- Two of these centre the foot of a lift actuator in its fork, one at each side. 400 a year.
- The foot's eye is 16 mm wide with a 10.2 mm bore.
- The fork's cheeks stand 47 mm apart, welded and painted.
- An 8 mm pin goes through cheeks and eye.
- The actuator pushes with up to 900 N and swings through 75 degrees in about 9 s.
- It is lowered into a deep, narrow well, where fingers can't hold loose pieces in line.
- Dusty air, no lubrication in service.

Plain tubes beside the eye would centre it, but they would drop into the well before the pin is through. So each spacer has a journal that plugs into the eye and travels down with the actuator.

The journal is 10.1 mm thick and 7.5 long. Two of them nearly fill the 16 mm eye and leave 1 mm between their ends. They also make up the difference between the 10.2 mm bore and the 8 mm pin. At 900 N the pressure is 900 / (10.1 x 15) = 6 MPa, which is low for slow swinging.

The collar is 12 mm thick and 15 long. Two collars and the eye make 46 mm in a 47 mm fork, so paint and weld distortion don't jam it. The outer end has a 0.5 mm chamfer as a lead-in. The bore is 8.2 mm.

All of it is round, so it is turned from 303 stainless, which cuts freely and needs no coating that could wear off.

The model, in OpenSCAD:

```openscad
// Foot spacer.

$fn = 96;

EDGE = 0.5;  // lead-in chamfer
CHANNEL_W = 47;
RUN = 0.05;
EYE_W = 16;
EYE_D = 8.2;
FOOT_EYE_D = 10.2;
EYE_PLAY = 0.5;
FOOT_SPACER_D = 12;
FOOT_COLLAR_L = (CHANNEL_W - EYE_W) / 2 - EYE_PLAY;
FOOT_SPACER_L = FOOT_COLLAR_L + EYE_W / 2 - EYE_PLAY;
TIP_EDGE = 0.3;

module spacer() {
    r = FOOT_SPACER_D / 2;
    collar = FOOT_COLLAR_L;
    eye = FOOT_EYE_D / 2 - RUN;
    bore = EYE_D / 2;
    length = FOOT_SPACER_L;

    rotate_extrude()
        polygon([
            [bore, 0],
            [r - EDGE, 0],
            [r, EDGE],
            [r, collar],
            [eye, collar],
            [eye, length - TIP_EDGE],
            [eye - TIP_EDGE, length],
            [bore, length]
        ]);
}

spacer();
```
